- Soft end stop for a sliding carriage; two work side by side at each end of each rail.
- Fits a plain blind hole in an aluminium face: 4 mm across, 7 mm deep, with a 0.3 mm chamfer. The hole is drilled from the side that the carriage hits.
- The carriage meets it squarely with a metal face. This is flat but for an opening, 2.7 mm wide and 3.3 mm high, and a narrow seam that runs on from it. The opening starts 0.5 mm from the hole's centre, towards the rail's side, and reaches from 2.3 mm below that centre to 1 mm above it.
- Worst blow: 10 kg at 0.5 m/s, so far off centre that two buffers may take nearly all of it, about 0.6 J each. The motor may go on pushing with 67 N each.
- It may stand out 10 mm at most, since its height is lost from the travel, and may reach 8 mm above the hole's centre.
- It must stay in without tools or glue. Indoors.
- Yearly need: 1,800.

A blow of 0.6 J needs something that gives and springs back, so the buffer is moulded in TPU. The head is 8 mm across and 7 mm high. If half of that height is used, the mean force is 0.6 J / 3.5 mm = 170 N from the blow and 67 N from the motor, about 240 N in all. The real squeeze has to be tested, and on the carriage's own face, since the edges of its opening may cut the tip. The rounded tip makes contact on a small area first, so the force builds up gradually.

A stem holds it by its own spring. It is 4.3 mm thick in the 4 mm hole, with a 4.6 mm barb near the end. It is 6 mm long, so it doesn't touch the bottom at 7 mm and the shoulder sits on the face. The mould parts at that shoulder, with 1 degree of draft on the head, and the sprue is on the stem's tip, where its mark is hidden.

The part in OpenSCAD (millimetres):

```openscad
// Buffer.

$fn = 96;

EDGE = 0.5;
BUFFER_HOLE_D = 4;
DRAFT = 1;
BUFFER_D = 8;
BUFFER_L = 7;
BUFFER_R = 2.8;
BUFFER_STEM_D = BUFFER_HOLE_D + 0.3;
BUFFER_STEM_L = 6;
BUFFER_BARB_D = BUFFER_HOLE_D + 0.6;
SLOPE = tan(DRAFT);

// Points of an arc about a centre, from one angle to another.
function arc(centre, r, from, to, steps = $fn / 4) =
    [for (i = [0:steps])
        let (a = from + (to - from) * i / steps)
        centre + r * [cos(a), sin(a)]];

stem = BUFFER_STEM_D / 2;
tip = stem - BUFFER_STEM_L * SLOPE / 2;

// Centre of the rounding between the drafted side and the top.
round_z = BUFFER_L - BUFFER_R;
round_x = BUFFER_D / 2 - round_z * SLOPE - BUFFER_R / cos(DRAFT);

rotate_extrude()
    polygon(concat(
        [
            [0, -BUFFER_STEM_L],
            [tip - EDGE, -BUFFER_STEM_L],
            [BUFFER_BARB_D / 2, 1.5 - BUFFER_STEM_L],
            [tip, 1.8 - BUFFER_STEM_L],
            [stem, 0],
            [BUFFER_D / 2, 0]
        ],
        arc([round_x, round_z], BUFFER_R, DRAFT, 90),
        [[0, BUFFER_L]]
    ));
```
